This frame holds screw, nut and motor of a crawler's camera lift. From the arm shaft's axis (x forward, y left, z up), the screw lies at z 26.25, in a ball bearing 8 × 19 × 6 behind, a thrust bearing 8 × 16 × 5 and a flanged bush 8 × 10 in front. Its nut, 27.3 long, y −8.5 to 13.5, top at z 33.75, travels 24.5 mm about x 0 and needs end stops. The 28 mm motor (boss 14, M3 on 22) lies at y −25.7, z 22.5. Pedestals at z 9, x 20 to 32 and −20 to −43, beyond y 14, have dowels at x ±26, y 26 and M4 threads 6.5 to each side. Two 3 mm switches face the nut's left side at x ±13.8. A 22 mm pinion hub turns below them. The lid is at z 37, but 41 behind x −24. Thrust: 900 N, blocked 3,500. Greased; 150 a year.

Everything that must line up sits in one milled aluminium block. The seats step down from the rear: 19.03 mm for the ball bearing, 15.99 for the thrust bearing, 10 for the bush. All are bored in one set-up, and the screw goes in from the rear.

The nut runs in a channel with 0.2 mm of play at each side and 0.1 under the roof. The rack's teeth push the nut up with 900 × tan 20° = 330 N. The thrust also meets them 9.75 mm below the screw's axis, which tips the nut's front end up with another 900 × 9.75 / 27.3 = 320 N. The roof takes both, up to 650 N. The channel is 52 mm long, so it stops the nut 0.1 mm beyond its travel at either end.

The front leg is 12.2 mm thick for the thrust. The rear leg is 6 mm, and reaches to y −39 for the motor and up into the lid's recess.

Two feet stand on the pedestals, each with a dowel and two M4 screws in deep counterbores. A wall from y 13.7 to 22 holds the switches, relieved below for the pinion's hub. A 5 mm hole in the roof lets grease in.

The model, in CadQuery:

```python
"""Screw carrier."""

from math import cos, radians, sin, sqrt
import cadquery as cq

X, Y, Z = cq.Vector(1, 0, 0), cq.Vector(0, 1, 0), cq.Vector(0, 0, 1)
SIDES = (1, -1)  # left, right
CLEARANCE = {2: 2.4, 2.5: 2.9, 3: 3.4, 4: 4.5, 5: 5.5, 6: 6.6, 8: 9}
BEARINGS = {"6804": (20, 32, 7), "6801": (12, 21, 5), "698": (8, 19, 6)}
BUSHES = {8: (10, 7.5, 15, 1), 12: (14, 7, 20, 1), 15: (17, 12, 23, 1), 20: (23, 11.5, 30, 1.5)}  # ISO 3547, by bore: outside, length, flange and its thickness
DOWEL_D, DOWEL_L = 4, 10  # ISO 2338
HALL_D = 3
BEARING_FIT, BOND_GAP = 0.01, 0.03  # M7 seats; room for retaining compound
LIFT_RANGE = 85
BOX_RIM = 37
PEDESTAL = 9
RACK_M = 1.5
LIFT_TEETH = 22
LIFT_HUB_D = 22
SCREW_H = 26.25
NUT_Y = (-8.5, 13.5)
NUT_TOP = 33.75
NUT_PLAY = 0.2
LIFT_R = RACK_M * LIFT_TEETH / 2
NUT_X = LIFT_R * radians(LIFT_RANGE) / 2  # folded; raised, the nut stands as far behind the shaft
LIFT_GEAR_M = 1
LIFT_GEAR_TEETH = 26
LIFT_MOTOR_H = 22.5
LIFT_MOTOR_Y = -sqrt((LIFT_GEAR_M * LIFT_GEAR_TEETH) ** 2 - (SCREW_H - LIFT_MOTOR_H) ** 2)
REAR_LEG = (-32, -26)
FRONT_LEG = (26, 38.2)
CARRIER_Y = (-11.2, 37.5)
THRUST_X = 26.5
THRUST_W = 5
PEDESTAL_X = (20, 32)
CARRIER_DOWELS = [(s * sum(PEDESTAL_X) / 2, 26) for s in SIDES]
CARRIER_SCREWS = [(x, y + s * 6.5) for x, y in CARRIER_DOWELS for s in SIDES]
SWITCH_X = NUT_X + 1.6
SWITCH_WALL = 22
LIFT_MOTOR = dict(d=28, gear=33, can_d=27.7, can=35, boss=14, shaft=6, out=16, pcd=22, screw=3)


def around(size, middle=0):
    return middle - size / 2, middle + size / 2


def block(x, y, z):
    """A box between limits."""
    return cq.Workplane("XY", origin=(x[0], y[0], z[0])).box(x[1] - x[0], y[1] - y[0], z[1] - z[0], centered=False)


def holes(body, places, way, *steps, lead=0):
    """Holes from each place along way; steps are (diameter, depth from the mouth); lead is the mouth's chamfer."""
    points, top = [(0, 0), *([(steps[0][0] / 2 + lead, 0)] if lead else [])], lead
    for d, deep in steps:
        points, top = [*points, (d / 2, top), (d / 2, deep)], deep
    tool = cq.Workplane("XZ").polyline([*points, (0, top)]).close().revolve(360, (0, 0, 0), (0, 1, 0)).val()
    for at in places:
        body = body.cut(cq.Workplane(obj=tool.moved(cq.Plane(origin=at, normal=way).location)))
    return body


def countersunk(body, places, way, d, through):
    return holes(body, places, way, (CLEARANCE[d], through), lead=(2.24 * d - CLEARANCE[d]) / 2)


def polar(r, angle):
    return r * cos(radians(angle)), r * sin(radians(angle))


def dowel_holes(body, places, way):
    """Reamed for one half of a locating dowel, which slips in."""
    d, deep = DOWEL_D + BOND_GAP, DOWEL_L / 2 + 0.5
    return holes(body, places, way, (d, deep), (DOWEL_D - 0.2, deep + 0.6), lead=0.3)


def motor_screws(motor):
    return [polar(motor["pcd"] / 2, 45 + 90 * k) for k in range(4)]


CARRIER_TOP, CHANNEL_Y = BOX_RIM - 0.5, (NUT_Y[0] - NUT_PLAY, NUT_Y[1] + NUT_PLAY)


def make_screw_carrier():
    """The nut slides under the channel's roof, and the channel's ends are the lift's hard stops."""
    (rear, face), (right, left), near = REAR_LEG, CARRIER_Y, PEDESTAL_X[0]
    carrier = (
        cq.Workplane("XY", origin=(0, 0, PEDESTAL))
        .polyline([(rear, right), (FRONT_LEG[1], right), (FRONT_LEG[1], left), (near, left), (near, SWITCH_WALL), (-near, SWITCH_WALL), (-near, left), (rear, left)])
        .close()
        .extrude(CARRIER_TOP - PEDESTAL)
    )
    carrier = carrier.edges("|Z").edges(">(1, 1, 0)").fillet(2)
    carrier = carrier.edges("|Z").filter(lambda e: abs(e.Center().y - SWITCH_WALL) < 0.01).fillet(5.5)
    carrier = carrier.union(block(REAR_LEG, (-39, 11), (PEDESTAL, CARRIER_TOP + 2.5)))
    carrier = carrier.cut(block((face, FRONT_LEG[0]), CHANNEL_Y, (PEDESTAL, NUT_TOP + 0.1)).edges("|Z").fillet(3.2))
    carrier = carrier.cut(block(around(LIFT_HUB_D + 4), (CHANNEL_Y[1], SWITCH_WALL), (PEDESTAL, LIFT_HUB_D / 2 + 1)))
    seats = ((16 - BEARING_FIT, THRUST_X + THRUST_W), (BUSHES[8][0], FRONT_LEG[1]))
    carrier = holes(carrier, [(rear, 0, SCREW_H)], X, (BEARINGS["698"][1] + BOND_GAP, 10), *((d, x - rear) for d, x in seats), lead=0.3)
    carrier = holes(carrier, [(FRONT_LEG[1], 0, SCREW_H)], -X, BUSHES[8][:2], lead=BUSHES[8][3])
    carrier = holes(carrier, [(rear, LIFT_MOTOR_Y, LIFT_MOTOR_H)], X, (LIFT_MOTOR["boss"], face - rear))
    carrier = countersunk(carrier, [(rear, LIFT_MOTOR_Y + y, LIFT_MOTOR_H + h) for y, h in motor_screws(LIFT_MOTOR)], X, 3, face - rear)
    carrier = holes(carrier, [(x, y, CARRIER_TOP) for x, y in CARRIER_SCREWS], -Z, (8, CARRIER_TOP - PEDESTAL - 8), (CLEARANCE[4], CARRIER_TOP - PEDESTAL))
    carrier = holes(carrier, [(-7, 0, CARRIER_TOP)], -Z, (5, CARRIER_TOP - NUT_TOP))  # for grease
    carrier = dowel_holes(carrier, [(x, y, PEDESTAL) for x, y in CARRIER_DOWELS], Z)
    return holes(carrier, [(s * SWITCH_X, SWITCH_WALL, SCREW_H) for s in SIDES], -Y, (HALL_D + 0.1, SWITCH_WALL - CHANNEL_Y[1]))


result = make_screw_carrier()
```
